- Guides the rod of a pneumatic lifting cylinder where it leaves the head.
- Datum: the rod's axis. Rod: hardened and chromed, 40 mm in diameter.
- Seat in the aluminium head: 46 mm H7, 28 mm deep, ending at a shoulder with a 41 mm bore. The bush goes in from the open end and must stay put without screws.
- Side load: up to 2.9 kN, if a 150 N push acts wholly across the hinge that the rod hangs from, 1414 mm above the bush's middle, with the piston's guide 78 mm below it.
- Motion: 800 mm strokes at about 120 mm/s, some 150 lifts a day, with little grease.
- The rod's chrome must not be scored.
- 200 a year.

Phosphor bronze runs on hard chrome with little grease and wears before the rod does. Using the seat's whole 28 mm, the pressure is 2900 / (40 x 28) = 2.6 MPa, which is low for this bronze.

The outside is 46.09 mm, about 0.09 mm over the seat, so a press fit holds it. Pressing in closes the bore by about 0.06 mm. I therefore turn the bore to 40.12 mm, which leaves about 0.06 mm of running play and saves reaming in the head.

It is turned from bronze tube, outside and bore in one chucking, because any runout between them would tilt or shift the rod. Chamfers of 0.5 mm at all four edges lead the bush into its seat and the rod into the bush.

The part in CadQuery (millimetres):

```python
"""Rod bush."""

import cadquery as cq

LEAD_IN = 0.5
ROD_D = 40
BUSH_OD = 46
BUSH_L = 28

result = (
    cq.Workplane("XY")
    .circle((BUSH_OD + 0.09) / 2)
    .circle((ROD_D + 0.12) / 2)  # pressing in closes the bore by about 0.06
    .extrude(BUSH_L)
    .faces("<Z or >Z")
    .edges()
    .chamfer(LEAD_IN)
)
```
